- First gear of a small robot's drive, on the motor's shaft; it must give 6 to 1.
- Datum: the gearbox's middle plane, outward along the shaft.
- Mate: acetal spur of 78 teeth, module 0.6, 20°, profile shift −0.3, face from 23.5 to 28.5, centre distance 27.3.
- Motor shaft: 3.175 diameter, ending at 33, with a flat 1.3 from its axis from 22.5 on.
- Space: motor plate at 19.5, cover's ceiling at 33.9.
- 15,000 rpm; an overload clutch limits torque here to 0.17 N m, both directions.
- Must come off the shaft for other ratios.
- Dusty, lightly greased. 20 a year.

Six to one against 78 teeth means 13. A plain 13-tooth gear would be undercut, so it gets a profile shift of +0.3. That matches the spur's −0.3 and keeps the centres at 27.3 mm. The tip diameter becomes 9.36 mm.

At 0.17 N m the tooth force is 0.17 / 0.0039 = 44 N, light for steel. Wear at 15,000 rpm matters more, so I use 42CrMo4. Blank and reamed 3.2 mm bore are made in one chucking, so the hobbed teeth run true to the shaft.

The teeth are 6 mm wide and overlap the spur by 0.5 mm at each side. A hub carries on to the shaft's end at 33, with an M2 set screw at 31 that bears on the flat. The hub's 6.6 mm diameter lies just under the 6.66 mm root circle, so the hob can run out over it.

The model, in CadQuery:

```python
"""Pinion."""

import math
import cadquery as cq

LEFT, RIGHT = -1, 1
EDGE = 0.2  # lead-in chamfer


def polar(origin, length, angle):
    return origin[0] + length * math.cos(math.radians(angle)), origin[1] + length * math.sin(math.radians(angle))


MODULE = 0.6
PRESSURE_ANGLE = 20
BACKLASH = 0.06

TEETH, SHIFT, START, END = 13, 0.3, 23, 29
TIP = round(MODULE * (TEETH + 2 + 2 * SHIFT), 2)
MOTOR_SHAFT = 3.175
SHAFT_END = 33
PINION_HUB, PINION_BORE, SET_SCREW, SET_SCREW_Z = 6.6, MOTOR_SHAFT + 0.025, 2, 31


def cut_teeth(wheel):
    """Involute gaps in a turned blank; a tooth stands on +x."""
    angle, pitch = math.radians(PRESSURE_ANGLE), MODULE * TEETH / 2
    base, root, over = pitch * math.cos(angle), pitch + MODULE * (SHIFT - 1.25), TIP / 2 + 0.02
    thickness = MODULE * (math.pi / 2 + 2 * SHIFT * math.tan(angle)) - BACKLASH

    def flank(radius, side):
        slope = math.acos(min(base / radius, 1))
        half_tooth = thickness / 2 / pitch + math.tan(angle) - angle - math.tan(slope) + slope
        return polar((0, 0), radius, side * math.degrees(math.pi / TEETH - half_tooth))

    foot = max(root, base)
    gap = (
        cq.Workplane("XY", origin=(0, 0, START))
        .moveTo(*flank(root, LEFT))
        .lineTo(*flank(foot, LEFT))
        .threePointArc(flank((foot + over) / 2, LEFT), flank(over, LEFT))
        .lineTo(over + MODULE, 0)
        .lineTo(*flank(over, RIGHT))
        .threePointArc(flank((foot + over) / 2, RIGHT), flank(foot, RIGHT))
        .lineTo(*flank(root, RIGHT))
        .close()
        .extrude(END - START)
    )
    for k in range(TEETH):
        wheel = wheel.cut(gap.rotate((0, 0, 0), (0, 0, 1), (k + 0.5) * 360 / TEETH))
    return wheel


blank = (
    cq.Workplane("XY", origin=(0, 0, START))
    .circle(TIP / 2)
    .extrude(END - START)
    .edges("%CIRCLE")
    .chamfer(EDGE)
    .faces(">Z")
    .workplane()
    .circle(PINION_HUB / 2)
    .extrude(SHAFT_END - END)
    .faces(">Z")
    .edges()
    .chamfer(EDGE)
)

bore = cq.Workplane("XY").circle(PINION_BORE / 2).extrude(SHAFT_END)
set_screw = cq.Workplane("YZ", origin=(0, 0, SET_SCREW_Z)).circle(SET_SCREW / 2).extrude(PINION_HUB)

result = cut_teeth(blank).cut(bore).cut(set_screw)
```
